A sprayer's two upright booms, one on each side, must stand clear of the rear tyres. Two spacers hold each boom off a frame post.

- Datum: the post's outer face, 40 mm wide, with an 8.2 mm slot that holds an M8 nut.
- The boom is a 30 mm square aluminium tube with a 2 mm wall. Its near face is 88 mm out, and has an upright slot 9 mm wide.
- One M8 screw runs from inside the boom to the nut, at about 5 kN.
- At the upper spacer a steadying plate lies alongside, its face 14 mm from the axis. An M5 screw must hold it there, 45 mm out. All spacers should be interchangeable.
- Boom and lance weigh 3 kg, shared by two spacers; triple it for bumps.
- Outdoors, with spray chemicals.
- Twenty a year.

Each spacer carries 44 N at the boom's middle, 103 mm from the post, which is 4.5 N m. The M8 screw alone would flex under that, so a stiff round body takes the moment while the screw only clamps.

At 28 mm diameter with a 9 mm bore, 5 kN keeps the joint closed up to roughly 19 N m, and somewhat less over the post's slot. The same diameter just touches the steadying plate.

Near the boom the body thickens to 33 mm and then tapers to a 30 mm face. That face is as wide as the boom, so it bridges the slot and presses near the tube's side walls, not on the thin web alone.

A cross hole tapped M5 sits 45 mm from the post. All four have it, so any one fits anywhere. They are turned from 6061 bar and anodised.

CAD program (CadQuery, mm):

```python
"""Stand off."""

import cadquery as cq

CLEAR = {3: 3.4, 4: 4.5, 5: 5.5, 6: 6.6, 8: 9, 10: 11, 12: 13.5}
BOOM = 30
STAND_OFF_D = 28
STAND_OFF_L = 88
STAND_OFF_SCREW = 45


def stand_off_profile():
    collar = STAND_OFF_L - 30
    return [(STAND_OFF_D - 1, 0), (STAND_OFF_D, 0.5), (STAND_OFF_D, collar), (33, collar + 2), (33, STAND_OFF_L - 1.5), (BOOM, STAND_OFF_L)]


spacer = (
    cq.Workplane("XZ")
    .polyline([(0, 0), *[(d / 2, z) for d, z in stand_off_profile()], (0, STAND_OFF_L)])
    .close()
    .revolve(360, (0, 0), (0, 1))
    .faces("<Z")
    .workplane(origin=(0, 0, 0))
    .hole(CLEAR[8])
)
screw_hole = cq.Workplane("XZ").center(0, STAND_OFF_SCREW).circle(5 / 2).extrude(STAND_OFF_D)

result = spacer.cut(screw_hole)
```
